This oil-tight housing carries the lower ends of three upright gear shafts and also ties a towed machine's rear axle to its frame; 150 are needed a year. With x from the output shaft and z up from the joint with a flat cover that holds the upper bearings, the shafts stand at x = 0, 176 and 309.75 mm in 6012, 6308 and 6305 bearings with their tops at z = -137, their wheels are 292, 230 and 172 mm across between z = -132 and -12, and a 38 mm motor pinion hangs to z = -48 at x = 410.75. The axle beam lies against z = -182 with M16 bolts at x = -90, y = ±100, frame blocks end at y = ±188 from x = 188 to 228 and at ±148 from x = 398 to 438, between z = -56 and -16, a 78 mm outlet chute slopes down to the rear at 40° with its underside at x = -193 where it passes z = 0, the last mesh pushes with 20 kN, and the outside is hosed down.

Three bores must stay parallel under 20 kN while oil stays in, so the case is one grey iron casting. At 150 a year a pattern and a core pay.

Walls and floor are 14 mm, with 1.5° of draft. Each bearing sits in a boss that leaves about 13 mm of iron round it. The joint face, bearing seats and dowel holes are cut in one set-up; two 8 mm dowels then bring the cover's bearings back into line.

Twelve M10 threads for the cover stand in 30 mm columns inside the wall, which keeps the outside plain. Two 44 mm bosses give the axle bolts 28 mm of thread, more than the floor alone could.

The sides would foul the frame blocks by 6 mm. Panels sunk by 22 mm, with a shallow relief above them, clear the blocks. A relief 9 mm deep with a radius of 90 mm would leave only 1.2 mm at the corners of the blocks at x = 188 to 228, and a sand casting and a welded frame can be out by more than that between them. So the relief is 12 mm deep, which makes the gap 3 mm and still leaves 8 mm of iron outside the cover's thread there. Its radius is 62 mm, so that it ends above the panel: a longer one would leave a ledge under its end, and the pattern wouldn't draw.

The part in FreeCAD (millimetres):

```python
"""Gear case."""

import FreeCAD as App
import Part
from FreeCAD import Vector
from math import cos, radians, sin, tan

PITCH = {4: 0.7, 5: 0.8, 6: 1, 8: 1.25, 10: 1.5, 12: 1.75, 16: 2, 20: 2.5}
G12 = 20.96  # ISO 228 pipe thread G1/2
DRAFT = 1.5
H7 = 0.02
SIDES = (-1, 1)


def polar(r, angle, z=0):
    return r * cos(radians(angle)), r * sin(radians(angle)), z


ROTOR_X = -878
CASE_Z = 210
JOINT_Z = 392
CASE_R, CASE_L, CASE_WALL, FLOOR_T, SCREW_R = 194, 268, 14, 14, 168
RAKE = 8
REAR_CUT = 16
SUNK_PANEL = (224, 22, 30)
CASE_H = JOINT_Z - CASE_Z
STAGE_2 = (2.5, 17, 90)
STAGE_3 = (4, 17, 71)
SECOND_X = STAGE_3[0] * sum(STAGE_3[1:]) / 2
FIRST_X = SECOND_X + STAGE_2[0] * sum(STAGE_2[1:]) / 2
SPAN = 137
LEAD_IN = 1.5
B6012 = (60, 95, 18)
B6308 = (40, 90, 23)
B6305 = (25, 62, 17)
BEARINGS = {0: B6012, SECOND_X: B6308, FIRST_X: B6305}
COVER_SCREWS = [*[(x, s * SCREW_R, 0) for x in (60, CASE_L - 60) for s in SIDES], *[polar(SCREW_R, a) for a in (112, 150, 210, 248)],
                *[(CASE_L + x, y, z) for x, y, z in (polar(SCREW_R, a) for a in (-62, -17, 17, 62))]]
DOWELS = [(CASE_L / 2, s * SCREW_R, 0) for s in SIDES]
DOWEL_DEPTH = 15
DRAINS = [(-35, -100, 0), (CASE_L + 125, 0, 0)]
TUBE = 40
LENGTH = 650
EAR_X = -LENGTH - TUBE / 2 - ROTOR_X
AXLE_X = -968
BEAM_BOLTS = [(AXLE_X - ROTOR_X, s * 100, 0) for s in SIDES]


def boss(d, z0, z1, *at, taper):
    """A round feature, d across at z0, that runs down to z1 at each place."""
    height = z0 - z1
    end_r = d / 2 - height * tan(radians(taper))
    return [Part.makeCone(d / 2, end_r, height, Vector(x, y, z0), Vector(0, 0, -1)) for x, y, _ in at]


def bore(d, z0, z1, *at):
    return [Part.makeCylinder(d / 2, abs(z1 - z0), Vector(x, y, min(z0, z1))) for x, y, _ in at]


def tap_drill(d):
    return round(d - PITCH[d], 1)


def tapped(d, z0, z1, *at):
    """A blind thread from z0 to z1, drilled three pitches deeper."""
    drill = bore(tap_drill(d), z0, z1 + 3 * PITCH[d] * (1 if z1 > z0 else -1), *at)
    return bore(d, z0, z1, *at) + drill


def slot(x0, x1, r):
    """A slot's outline, with its ends centred at x0 and x1."""
    return Part.Wire([
        Part.LineSegment(Vector(x0, -r, 0), Vector(x1, -r, 0)).toShape(),
        Part.Arc(Vector(x1, -r, 0), Vector(x1 + r, 0, 0), Vector(x1, r, 0)).toShape(),
        Part.LineSegment(Vector(x1, r, 0), Vector(x0, r, 0)).toShape(),
        Part.Arc(Vector(x0, r, 0), Vector(x0 - r, 0, 0), Vector(x0, -r, 0)).toShape(),
    ])


def drafted(outline, height, draft):
    """Runs the outline down by the height; it narrows by the draft, or widens if that is negative."""
    end = outline.makeOffset2D(-height * tan(radians(draft))).Wires[0]
    end.translate(Vector(0, 0, -height))
    return Part.makeLoft([outline, end], True, True)


def rear_flat(reach, angle):
    """The origin of a raked rear face, the direction up its slope, and its normal."""
    rake = tan(radians(RAKE))
    up = Vector(*polar(rake, angle, 1)).normalize()
    normal = Vector(*polar(1, angle, -rake)).normalize()
    return Vector(*polar(reach, angle)), up, normal


def rear_faces(body, r):
    """Cuts the rear end to three flats, r from the output shaft's axis at the joint; the middle one is REAR_CUT nearer, to clear the outlet chute."""
    for a, reach in ((135, r), (180, r - REAR_CUT), (225, r)):
        origin, _, normal = rear_flat(reach, a)
        body = body.cut(Part.makeCylinder(1000, 1000, origin, normal))
    return body


def case_block():
    """Narrows away from the joint: its sides lean by one angle, its rear faces by the other."""
    block = rear_faces(drafted(slot(-CASE_R, CASE_L, CASE_R), CASE_H, DRAFT), CASE_R)
    corners = [e for e in block.Edges if e.BoundBox.XMax < 0 and e.BoundBox.ZLength > 1]
    return block.makeFillet(30, corners)


def sunk_panels(wall=0, z=0):
    length, depth, _ = SUNK_PANEL
    l, w = length - 8, 2 * depth - 8
    return [
        Part.makePlane(l, w, Vector((CASE_L - l) / 2, s * CASE_R - w / 2, z)).OuterWire.makeOffset2D(4 + wall).Wires[0]
        for s in SIDES
    ]


def gear_room():
    """The core: columns for the cover's screws, bosses for the bearings and the axle's bolts."""
    corner_r = 14
    obstacles = sunk_panels(CASE_WALL - 1 + corner_r)
    for x, y, _ in COVER_SCREWS:
        # the circle starts on its outer side, so that the arc in the room stays whole
        start = 90 if y > 0 else -90
        circle = Part.makeCircle(30 / 2 + corner_r, Vector(x, y, 0), Vector(0, 0, 1), start, start + 360)
        obstacles.append(Part.Wire(circle))
    section = Part.Face(slot(0, CASE_L, CASE_R - CASE_WALL - corner_r))
    section = section.cut([Part.Face(outline) for outline in obstacles])
    # Rounds the outer corners of the section, which is drawn smaller by their radius
    outline = section.Faces[0].OuterWire.makeOffset2D(corner_r).Wires[0]
    room = rear_faces(drafted(outline, CASE_H - FLOOR_T, DRAFT), CASE_R - CASE_WALL)
    for x, (_, outside, _) in BEARINGS.items():
        room = room.cut(boss(outside + 26, -SPAN - 1, -CASE_H, (x, 0, 0), taper=-5))
    return room.cut(boss(44, -SPAN - 1, -CASE_H, *BEAM_BOLTS, taper=-5))


def cast_gear_case():
    case = case_block()
    top = -SUNK_PANEL[2]
    for outline in sunk_panels(z=top):
        panel = drafted(outline, CASE_H, -DRAFT)
        case = case.cut(panel.makeFillet(3, [e for e in panel.Edges if e.BoundBox.ZMin > top - 1]))
    # room for the chassis' blocks; it ends above the panels, so that the pattern draws
    return case.cut(boss(124, 0, -SUNK_PANEL[2] - 4, *[(EAR_X, s * (CASE_R + 50), 0) for s in SIDES], taper=-DRAFT))


case = cast_gear_case().cut(gear_room())
for x, (_, outside, width) in BEARINGS.items():
    case = (
        case.cut(bore(outside + H7, -SPAN - 1, -SPAN - width, (x, 0, 0)))
        .cut(boss(outside + H7 + 2 * LEAD_IN, -SPAN - 1, -SPAN - 1 - LEAD_IN, (x, 0, 0), taper=45))
        .cut(bore(outside - 10, 0, -SPAN - width - 2, (x, 0, 0)))
    )

# oil to the middle of the first mesh
origin, up, normal = rear_flat(CASE_R, 135)
sight_glass = Part.makeCylinder(G12 / 2, CASE_WALL + 6, origin - up * 30, normal * -1)

result = (
    case.cut(tapped(10, 0, -21, *COVER_SCREWS))
    .cut(bore(8, 0, -DOWEL_DEPTH, *DOWELS))
    .cut(bore(7.8, 0, -DOWEL_DEPTH - 3, *DOWELS))
    .cut(bore(G12, -CASE_H, FLOOR_T - CASE_H, *DRAINS))
    .cut(sight_glass)
    .cut(tapped(16, -CASE_H, 28 - CASE_H, *BEAM_BOLTS))
)
Part.show(result)
```
